A display of 400 × 84 mm sits behind the curved front panel of a delivery vehicle, and the opening before it must be closed against rain and knocks while hiding the display when it is dark. The opening is 484 mm wide and 95 mm high, centred on the vehicle's middle and 825 mm above the ground, in a 2.8 mm wall that bows sideways at a radius of 1,000 mm and follows a gentle upright arc. Behind the wall, a camera well reaches up to 772 mm, and at 886 mm the panel breaks back into its brow; 20 a year are needed, for sun and rain from 0 to 40 °C.

The pane has to be clear enough for a lit display, dark enough to hide an unlit one, and tough. Smoked polycarbonate does all three, and acrylic would crack sooner from a knock. Plain polycarbonate yellows and turns brittle in the sun, though, so the sheet must be a UV-protected grade, with its protected face outward if only one has it.

It goes in from behind and is bonded to the back of the panel, so the opening's edge frames it and no fixing shows. Its outer face therefore follows the panel's inner face in both directions. The sheet is formed to that curve, because a flat pane would leave a gap that a bond line can't fill.

The pane is 2 mm thick and measures 502 × 104 mm across the front. It laps the opening by 9 mm at each side. Height is scarcer: 5 mm below keeps it half a millimetre above the camera well, and 4 mm above ends it 9.5 mm under the brow, where the surface is still smooth. These narrow laps have to seal, so the bond must run all round without a break.

CAD program (CadQuery, mm):

```python
"""Window. It is bonded behind its opening."""

import cadquery as cq

SHIELD_WALL = 2.8
EDGE_R = 8
WINDOW_T = 2
NOSE_X = -892
SHIELD_X, SHIELD_PLAN_R = -868, 1000
SHIELD_PROFILE = ((-797, 290), (-851, 610), (SHIELD_X, 886), (-808, 992), (-716, 1092))  # foot, belly, brow, forehead, crown
WINDOW = (484, 95, 825)


def both(value):
    return -value, value


def block(x0, x1, y0, y1, z0, z1):
    return cq.Workplane(origin=((x0 + x1) / 2, (y0 + y1) / 2, (z0 + z1) / 2)).box(x1 - x0, y1 - y0, z1 - z0)


def shield_core():
    """The shield around the window, less its edge radius: a doubly curved face on a block."""
    foot, belly, brow, forehead, crown = SHIELD_PROFILE
    sections = [
        cq.Workplane("XZ", origin=(y * y / SHIELD_PLAN_R / 2, y, 0))
        .moveTo(*foot)
        .threePointArc(belly, brow)
        .threePointArc(forehead, crown)
        .lineTo(-500, crown[1])
        .lineTo(-500, foot[1])
        .close()
        .offset2D(-EDGE_R)
        .val()
        for y in (-450, -225, 0, 225, 450)
    ]
    width, height, z = WINDOW
    around = block(NOSE_X, -750, *both(width / 2 + 40), z - height / 2 - 20, z + height / 2 + 8)
    return cq.Workplane(obj=cq.Solid.makeLoft(sections)).intersect(around).solids().val()


def shield_body(core, inset):
    """The shield as one solid with rounded edges, its skin moved in by inset."""
    skin = cq.Workplane(obj=core).shell(EDGE_R - inset).solids().val()
    return cq.Workplane(obj=cq.Solid.makeSolid(skin.outerShell()))


width, height, z = WINDOW
core = shield_core()
window = (
    shield_body(core, SHIELD_WALL)
    .intersect(block(NOSE_X, -800, *both(width / 2 + 9), z - height / 2 - 5, z + height / 2 + 4))
    .cut(shield_body(core, SHIELD_WALL + WINDOW_T))
)

result = window
```
